An underwater vehicle's hydraulic arm is mounted on a plastic skid 40 mm thick, which would creep under the arm's bolts. This part, let into the skid's inner face by up to half its thickness, is to carry the load instead.

Positions in mm from the front lower bolt, x aft, z up:
- Arm bracket, four M12: (0, 0), (76, 0), (0, 76), (76, 76).
- Anchor of the slew cylinder, two M12: (353, 110.5), (388, 110.5).
- Aluminium shelf, two M10: (338, 160), (418, 160).
- Plastic floor's edge, three M8: (188, 2), (303, 2), (418, 2).
- A zinc anode on one M8 thread: (168, 50).

The cylinder works between bracket and anchor with up to 5.4 kN. The arm holds 250 N, 1.11 m from its slew pin. Salt water; one on each side, eight a year.

Bracket and anchor pull against each other, so the best path is one stiff plate under both. The slew cylinder's 5.4 kN then closes in metal and never reaches the plastic. The arm's own moment, 250 N x 1.11 m = 278 N m, is led aft to the shelf and the floor.

I mill it from 6061-T6, 20 mm thick, which fills the depth allowed in the skid. Anodising protects it, and the anode looks after scratches. The anode's thread is masked from the anodising, as the oxide would insulate the anode from the plate.

The outline is a hull with 22 mm radii round the outer bolts, so the skid's pocket can be cut with a plain round cutter. The bolts' holes are clearance size, 13.5, 11 and 9 mm, and the anode's is tapped M8. The bolts clamp bracket and anchor straight onto the plate, metal on metal, and stay tight.

A window of 150 x 56 mm with 25 mm corners, between the floor's and the shelf's bolts, saves about 0.4 kg.

CAD program (CadQuery, mm):

```python
"""Arm plate. Let into a skid: arm base and slew anchor are clamped to it metal on metal, and it leads their load back to the lower shelf and the floor.

Here y runs aft and z up; the front lower bolt is at y = -238, z = 100, and x = 0 is the middle of the thickness."""

import cadquery as cq

BOTH = (-1, 1)
CLEAR = {3: 3.4, 4: 4.5, 5: 5.5, 6: 6.6, 8: 9, 10: 11, 12: 13.5, 16: 17.5}
FLOOR_Z, FLOOR_T = 92, 20
FLOOR_SCREW_Y = (-50, 65, 180, 530, 875, 1260, 1650)
SHELF_SCREW_DROP = 44
LOWER_Z = 304
SLEW_Y = -230
BLOCK_Z = 138
BLOCK_H = 120
BASE_SCREWS = [(y, s * 38) for y in (-8, 68) for s in BOTH]
ANCHOR_Y = 70
ANCHOR_SCREW_Y = (45, 80)
ARM_PLATE_T, ARM_PLATE_R, ARM_PLATE_SCREW_Y, ARM_ANODE_AT, ARM_PLATE_WINDOW = 20, 22, (100, 180), (-70, 150), (95, 152, 150, 56)
EYE_W = 24
SLEW_CYLINDER_Z = BLOCK_Z + (BLOCK_H + EYE_W + 1) / 2


def windows(places, depth, radius=40):
    """Openings with round corners, each given by its middle and its two sizes."""
    openings = cq.Workplane("YZ")
    for y, z, *size in places:
        opening = cq.Workplane("YZ").center(y, z).rect(*size).extrude(depth, both=True).edges("|X").fillet(radius)
        openings = openings.add(opening)
    return openings.combine()


ARM_SCREWS = [(SLEW_Y + y, BLOCK_Z + z) for y, z in BASE_SCREWS] + [(ANCHOR_Y + y, SLEW_CYLINDER_Z) for y in ANCHOR_SCREW_Y]
ARM_PLATE_SCREWS = [(y, LOWER_Z - SHELF_SCREW_DROP) for y in ARM_PLATE_SCREW_Y]
FLOOR_SCREWS = [(y, FLOOR_Z + FLOOR_T / 2) for y in FLOOR_SCREW_Y]


def arm_plate_face():
    """Round the screws of arm base, floor and lower shelf."""
    (front, low), (_, high), (near, top), (far, _) = *ARM_SCREWS[:2], *ARM_PLATE_SCREWS
    corners = [(front, low), (far, low), (far, top), (near, top), (front, high)]
    return cq.Workplane("YZ").polyline(corners).close().offset2D(ARM_PLATE_R)


t = ARM_PLATE_T
plate = arm_plate_face().extrude(t / 2, both=True)
plate = plate.cut(windows([ARM_PLATE_WINDOW], t, 25))
for points, size in ((ARM_SCREWS, 12), (ARM_PLATE_SCREWS, 10), (FLOOR_SCREWS[:3], 8)):
    plate = plate.faces(">X").workplane(origin=(0, 0, 0)).pushPoints(points).hole(CLEAR[size])
plate = plate.faces(">X").workplane(origin=(0, 0, 0)).pushPoints([ARM_ANODE_AT]).hole(8)  # M8

result = plate
```
